- Presses on a scored tile, on both sides of the score, until it snaps over a ridge. Hangs from a tile cutter's hand lever; datum is its hinge axis. Places are given with the lever at 0 degrees, from where it is pressed down.
- Hinge: steel spacer, 8 mm across and 7 mm long, between two ears. A curved washer beside the foot needs 1.1 mm of that length.
- The lever's pivot is 75 mm ahead and 21 mm above, and 76 mm above a 12 mm tile.
- The scoring wheel, 22 mm across, is centred 13 mm ahead and 29.5 mm below, in a fork 12 mm wide. It must stay off the tile during snapping.
- Two 20 mm rails, 52 mm apart, run 28 mm below the lever's pivot. Lifting the lever must make them swing the foot down from its parked setting.
- Swung down, it stops on the back of the fork, 12.2 mm behind the wheel's centre. Parked, it is swung back 70 degrees from there and stops on a flat between the ears, 8.5 mm from the hinge; the square line from hinge to flat points 50 degrees up from straight ahead.
- Load: 1,200 N.
- Quantity: 20,000 a year.

The soles lie 38 mm below the hinge. On a 12 mm tile the lever is then 13.6 degrees down, and the wheel clears the tile by 1.4 mm.

The foot is a wing 82 mm across, wider than the rails, so they catch it when the lever lifts. A 2 mm relief between the soles keeps the load 25 to 41 mm from the score, where it bends the tile instead of crushing it along the line. Each side carries 600 N about 30 mm from the stem. On a section modulus of roughly 600 mm³ that is 30 MPa, well within A380's 160.

The piece is die-cast and cored from below to walls of about 5.5 mm. A bay 18 mm wide in its front makes room for the wheel's fork, and leaves about 3.7 mm of wall behind it. The stem tapers to about 5.8 mm at the hinge, to fit beside the curved washer, and is drilled 8.1 mm. A lug on it lies on the flat between the ears and sets the parked position.

CAD program (FreeCAD, mm):

```python
"""Breaker foot."""

import math
import FreeCAD as App
import Part
from FreeCAD import Vector

CORE_DRAFT = 3
EAR_ANGLE = 50
EAR_SLOT = 8.5
WING_SPAN, WING_W, SOLE, SOLE_L, RELIEF, WING_WALL = 82, 19, 38, 16, 2, 5.5  # relief and wall
WING_TOP = [(3.5, -17), (14, -22), (WING_SPAN / 2, -29)]  # (y, z) from the hinge
STEM_T = 6.7
STEM_R = 6.5
STEM_HOLE = 8.1
BAY_X = 7.7
BAY_W = 18
FOOT_TILT, PARK, LUG = 13.5, 70, (4, 10)  # swung back by PARK, the stem's lug lies on the slot's floor


def polar(r, angle, about=(0, 0)):
    a = math.radians(angle)
    return about[0] + r * math.cos(a), about[1] + r * math.sin(a)


def rounded(length, width, r, z):
    x, y = length / 2 - r, width / 2 - r
    centres = [(x, y), (-x, y), (-x, -y), (x, -y)]
    starts = [(x + r, y), (-x, y + r), (-x - r, -y), (x, -y - r)]
    ends = [(x, y + r), (-x - r, y), (-x, -y - r), (x + r, -y)]
    edges = []
    for i in range(4):
        edges.append(Part.makeCircle(r, Vector(*centres[i], z), Vector(0, 0, 1), 90 * i, 90 * i + 90))
        edges.append(Part.makeLine(Vector(*ends[i], z), Vector(*starts[(i + 1) % 4], z)))
    return Part.Wire(edges)


def drafted(length, width, r, height, angle):
    """A rounded block standing on the sole plane, narrowing upwards by angle."""
    d = height * math.tan(math.radians(angle))
    return Part.makeLoft([
        rounded(length, width, r, -SOLE),
        rounded(length - 2 * d, width - 2 * d, r - d, height - SOLE),
    ], True, True)


def across(points):
    """A (y, z) outline extruded across the whole foot."""
    outline = [Vector(-WING_W, y, z) for y, z in points]
    return Part.Face(Part.makePolygon(outline + outline[:1])).extrude(Vector(2 * WING_W, 0, 0))


def foot_relief():
    """The arch between the two soles."""
    bottom = WING_SPAN / 2 - SOLE_L
    top = bottom - RELIEF / math.tan(math.radians(20))
    return across([(-bottom, -SOLE), (bottom, -SOLE), (top, RELIEF - SOLE), (-top, RELIEF - SOLE)])


def foot_casting():
    """The hinge is at the origin, and the soles are level, as when the lever is FOOT_TILT degrees down and the foot rests on the fork."""
    def wings(inset, angle):
        top = [(y, z - inset) for y, z in WING_TOP]
        profile = across(
            [(-WING_SPAN / 2, -SOLE), (WING_SPAN / 2, -SOLE), *top[::-1], *[(-y, z) for y, z in top]]
        )
        body = drafted(WING_W - 2 * inset, WING_SPAN - 2 * inset, 2, SOLE - 10, angle).common(profile)
        edges = [
            e for e in body.Edges
            if min(v.Z for v in e.Vertexes) > 1 - SOLE
            and (abs(e.CenterOfMass.x) > 1 or abs(e.CenterOfMass.y) > WING_SPAN / 3)
        ]
        return body.makeFillet(1, edges)

    floor = EAR_ANGLE + FOOT_TILT + PARK
    lug = [polar(along, floor + 90, polar(EAR_SLOT, floor)) for along in LUG]
    bay = drafted(WING_W, BAY_W, 2, SOLE, -2).translated(Vector(BAY_X + WING_W / 2, 0, 0))

    outline = [
        Vector(x, STEM_T, z)
        for x, z in [(STEM_R, 0), polar(STEM_R, 110), *lug, (lug[1][0] - 0.8, -SOLE), (STEM_R + 0.8, -SOLE)]
    ]
    stem_profile = Part.makeCylinder(STEM_R, 2 * STEM_T, Vector(0, STEM_T, 0), Vector(0, -1, 0)).fuse(
        Part.Face(Part.makePolygon(outline + outline[:1])).extrude(Vector(0, -2 * STEM_T, 0))
    ).removeSplitter()

    height = SOLE + 2 * STEM_R
    foot_y = STEM_T / 2
    head_y = foot_y - height * math.tan(math.radians(0.7))
    stem = across([
        (-foot_y, -SOLE), (foot_y, -SOLE), (head_y, height - SOLE), (-head_y, height - SOLE)
    ]).common(stem_profile)
    return (
        wings(0, 2)
        .cut(bay)
        .fuse(stem)
        .removeSplitter()
        .cut(wings(WING_WALL, CORE_DRAFT))  # cored from below
        .cut(foot_relief())
    )


hinge_hole = Part.makeCylinder(STEM_HOLE / 2, 2 * STEM_T, Vector(0, STEM_T, 0), Vector(0, -1, 0))
foot = foot_casting().cut(hinge_hole).removeSplitter()

result = foot
Part.show(result)
```
